In the elbow of a robot arm, one end screw clamps a pair of taper bearings along a shaft, and the force has to pass through the far side of a welded fork whose width varies. Take the forearm's middle plane as datum. The far bearing's inner ring, 50 mm bore, has its back at 68 mm. The fork's plate lies from 85 to 100 mm and has a 60 mm bore. The shaft is 50 mm thick as far as 93 mm and 35 mm beyond. Outside the fork a collar of 35 x 45 mm pushes inward at 100 mm with 30 kN. A lip seal for 60 mm runs between bearing and fork, in dusty air. Design the part that carries the thrust; 50 a year.

If the thrust went through the fork, its welded width would set the bearings. A bush that slides in the fork's bore carries it past instead. It is 59.97 mm outside, a sliding fit in 60, and 32 mm long, from the bearing's back to the collar.

The shaft's step decides the inside. A 50 mm recess, 27 mm deep, takes the thick part, and a 35 mm hole the thin one. The floor between them is 5 mm thick and begins 2 mm beyond the shaft's step, so the screw always clamps the bearings and never the step.

The collar loads the floor inside the bush's wall. Taken as a cantilever, 30 kN spread round the 50 mm circle at a lever of 5 mm gives about 230 MPa, which C45 bears.

The bush is turned from tube. Its outside is ground because the seal's lip runs on it. In dust the lip would wear a groove into plain C45, which has about 200 HB. So between bearing and fork the outside is induction-hardened to at least 55 HRC, 1 to 1.5 mm deep, before it is ground. The heat warps the 5 mm wall a little, so the recess is bored to size only afterwards, in the steel that has stayed soft.

CAD program (CadQuery, mm):

```python
"""Elbow bush. Its floor takes the thrust of the collar outside the fork.

z = 0 is the face that meets the collar, 100 from the forearm's middle plane; z runs inward to the bearing.
From z = 15 to 32, where the seal's lip runs, the outside is induction-hardened to at least 55 HRC before it is ground."""

import cadquery as cq

LEAD_IN = 1
SLIP = 0.03
ARM_IN = 85
ARM_T = 15
ARM_OUT = ARM_IN + ARM_T
CONE_BACK = 68
TAPER_30210 = dict(bore=50, od=90, t=21.75, b=20, c=17, roller=9.4, angle=16, apex=-128)
TAPER_30207 = dict(bore=35, od=72, t=18.25, b=17, c=15, roller=8.7, angle=14, apex=-116)
COLLAR_WALL = 5
ELBOW_BORE = TAPER_30210["bore"] + 2 * COLLAR_WALL
BUSH_FLOOR = 5


def bush(inside, fork_bore, length, recess):
    """Slides in a fork's far side; the recess (diameter, depth) is in its upper end"""
    d = fork_bore - SLIP
    return (
        cq.Workplane("XY")
        .circle(d / 2)
        .circle(inside / 2)
        .extrude(length)
        .faces(">Z")
        .workplane(origin=(0, 0, length))
        .hole(recess[0], recess[1])
        .faces("<Z or >Z")
        .edges()
        .chamfer(LEAD_IN / 2)
    )


length = ARM_OUT - CONE_BACK

result = bush(TAPER_30207["bore"], ELBOW_BORE, length, (TAPER_30210["bore"], length - BUSH_FLOOR))
```
